Design the sample well for a PCR plate: 96 a plate, 192 million a year. It holds 200 µl under a cap, must show the liquid, and passes heat quickly from a cycler block at up to 95 °C.

Take the deck's top face, on the well's axis, as datum. The deck is stiff polycarbonate, 1.5 mm thick. Its hole is 6.4 mm at the top and widens 2° downwards; from below, a 7.2 mm counterbore, 0.45 deep, has a seat that dips 0.15 towards the hole. Wells sit 9 mm apart.

Block pockets have a 17° included angle and mouths of 5.6 to 6.4 mm; their face must stop at least 4.5 below datum. Cap plugs are 5.6 mm across and 2.5 long. In a stack, the next deck's top lies 15.1 below datum, with the same wells in it.

Loads: lid 2.1 N at 105 °C, cap 35 N, film peel up to 12 N.

Clear medical PP is inert, stands the heat and fills thin walls, so each well is injection moulded straight into its hole, gated under the point. PP won't bond to polycarbonate. A 7.8 mm collar above and a shoulder filling the counterbore grip the deck instead, and shrinkage pulls the shoulder onto its sloping seat, which centres the well.

The cone matches the pocket's 17° with a 0.25 mm wall for quick heating. Its neck ends 7 mm below the rim, so the widest pocket stops 4.8 below datum.

A 5.5 mm mouth grips the plug by 0.1 mm, and a 6 mm lead-in guides it. At 14.5 mm deep, the well holds 200 µl 2.9 mm below the rim, clear of the plug. The rim stands 0.5 above the deck as a narrow sealing ring. The point reaches 14.4 below datum, 0.2 above the next plate's rims.

The part in CadQuery (millimetres):

```python
"""Well. The origin lies on the axis, in the deck's top face."""

from math import cos, radians, sin, tan
import cadquery as cq

DECK_T = 1.5
HOLE_D = 6.4
HOLE_DRAFT = 2
MOUTH_D, NECK_DRAFT = 5.5, 0.5  # the mouth takes PCR strip caps
LEAD_IN_D, LEAD_IN_H = 6, 0.5  # guides a cap's plug past the sealing rim
RIM_D, RIM_H, RIM_R, RIM_DRAFT = 6.7, 0.5, 0.1, 5
COLLAR_D, COLLAR_H = 7.8, 0.25
SHOULDER_D, SHOULDER_H = 7.2, 0.45  # grips the deck from below, in a counterbore
DOVETAIL = 0.15  # slope of the shoulder's seat: as the well shrinks, it draws itself tight and central
WELL_DEPTH = 14.5  # in a stack the point stays 0.2 above the next plate's rims; 200 microlitres stand 2.9 below the rim, under a cap's plug
NECK_DEPTH = 7  # in block pockets from 5.6 x 10 to 6.4 x 13 the cone bears before the tip, and keeps the block's face at least 4.8 below the deck's top
CONE = 17  # included angle of a cycler block's 0.2 ml pockets
CONE_WALL, TIP_WALL = 0.25, 0.4
NECK_Z, POINT_Z = RIM_H - NECK_DEPTH, RIM_H - WELL_DEPTH - TIP_WALL
NECK_R = MOUTH_D / 2 - (NECK_DEPTH - LEAD_IN_H) * tan(radians(NECK_DRAFT))


def hole():
    """What a well fills of the deck: a drafted hole and its dovetailed counterbore, which open downward."""
    lean, seat_z = tan(radians(HOLE_DRAFT)), SHOULDER_H - DECK_T
    return (
        cq.Workplane("XZ")
        .polyline([(0, 0), (0, -DECK_T), (SHOULDER_D / 2 + SHOULDER_H * lean, -DECK_T), (SHOULDER_D / 2, seat_z),
                   (HOLE_D / 2 + (DOVETAIL - seat_z) * lean, seat_z - DOVETAIL), (HOLE_D / 2, 0)])
        .close()
        .revolve(360, (0, 0, 0), (0, 1, 0))
    )


def round_tip(r, z, bottom):
    """Where a cone of radius r at z runs into the ball that closes it at bottom."""
    a = radians(CONE / 2)
    reach = r * cos(a) - (z - bottom) * sin(a)
    return reach * cos(a) / (1 - sin(a)), bottom + reach


def bore():
    """The inside of a well: a lead-in, a drafted neck, a cone and a round floor."""
    floor = RIM_H - WELL_DEPTH
    tip = round_tip(NECK_R, NECK_Z, floor)
    return (
        cq.Workplane("XZ")
        .moveTo(0, floor)
        .lineTo(0, RIM_H)
        .lineTo(LEAD_IN_D / 2, RIM_H)
        .lineTo(MOUTH_D / 2, RIM_H - LEAD_IN_H)
        .lineTo(NECK_R, NECK_Z)
        .lineTo(*tip)
        .tangentArcPoint((0, floor), relative=False)
        .close()
        .revolve(360, (0, 0, 0), (0, 1, 0))
    )


cone_r, lean = NECK_R + CONE_WALL / cos(radians(CONE / 2)), tan(radians(RIM_DRAFT))
rim, collar = (RIM_D / 2, RIM_H), (COLLAR_D / 2 - COLLAR_H * lean, COLLAR_H)
tip = round_tip(cone_r, NECK_Z, POINT_Z)
well = (
    cq.Workplane("XZ")
    .moveTo(0, POINT_Z)
    .lineTo(0, RIM_H)
    .lineTo(*rim)
    .lineTo(RIM_D / 2 + (RIM_H - COLLAR_H) * lean, COLLAR_H)
    .lineTo(*collar)
    .lineTo(COLLAR_D / 2, 0)
    .lineTo(HOLE_D / 2, 0)
    .lineTo(HOLE_D / 2, -DECK_T)
    .lineTo(cone_r, NECK_Z)
    .lineTo(*tip)
    .tangentArcPoint((0, POINT_Z), relative=False)
    .close()
    .revolve(360, (0, 0, 0), (0, 1, 0))
    .edges("%CIRCLE")
    .filter(lambda e: any(abs(e.radius() - r) < 1e-4 and abs(e.Center().z - z) < 1e-4 for r, z in (rim, collar)))
    .fillet(RIM_R)
    .union(hole())  # neck and shoulder
    .cut(bore())
)

result = well
```
